Research groups bolt their instrument plates across the two side beams of a rover. Each beam needs a row of strong threads on top.

Measure from the beam's front end and its inner side face.

- Beam: welded aluminium box, 1235 mm long and 90 wide, with 6 mm walls.
- Threads: M10, eleven at 100 mm pitch, the first at 60 mm, all 19 mm from the inner face.
- A bracket foot covers the beam from 1111 mm back. A lug stands at 655 mm, its near side 61 mm from the inner face.
- Plates must lie clear of the beam's top.
- Load: 1.5 kN upward on any one screw, from a stretched-out arm and shocks.
- Plates are changed often, outdoors.
- Six are needed a year.

A 6 mm beam wall holds too few turns for M10 screws that are changed often, so the threads get a bar of their own, welded on top. It is 6061-T6 like the beam, laser cut from 12.7 mm plate, then drilled and tapped on the mill.

The plate's thickness gives 1.27 diameters of thread. Taking half the thread's cylinder, π × 10 × 12.7 / 2 = 200 mm², the 1.5 kN makes 7.5 MPa. It also lifts the instrument plates 12.7 mm off the beam. The threads go right through the rail and end on the beam's wall, so screws must be chosen not to bottom.

The rail is 26 mm wide, which leaves 8 mm beside each thread and keeps it well clear of the lug. At 1095 mm long it starts 10 mm behind the beam's end and stops 6 mm short of the foot. Three plain 9 mm holes lie between neighbouring threads.

CAD program (CadQuery, mm):

```python
"""Payload rail. y runs rearward, and its zero lies 710 mm behind the beam's front end.
x = 0 is the row of threads, 19 mm from the beam's inner face; z = 0 is the beam's top."""

import cadquery as cq

PLATE_13 = 12.7
RAIL_W = 26
RAIL_FRONT = -700
RAIL_REAR = 395
RAIL_PITCH = 100
RAIL_HOLES = range(-650, RAIL_REAR, RAIL_PITCH)

result = (
    cq.Workplane("XY")
    .center(0, (RAIL_FRONT + RAIL_REAR) / 2)
    .rect(RAIL_W, RAIL_REAR - RAIL_FRONT)
    .extrude(PLATE_13)
    .edges("|Z")
    .fillet(3)
    .faces(">Z")
    .workplane(origin=(0, 0, 0))
    .pushPoints([(0, y) for y in RAIL_HOLES])
    .hole(10)
    .faces(">Z")
    .workplane(origin=(0, 0, 0))
    .pushPoints([(0, y + k * RAIL_PITCH / 4) for y in RAIL_HOLES[:-1] for k in (1, 2, 3)])
    .hole(9)
)
```
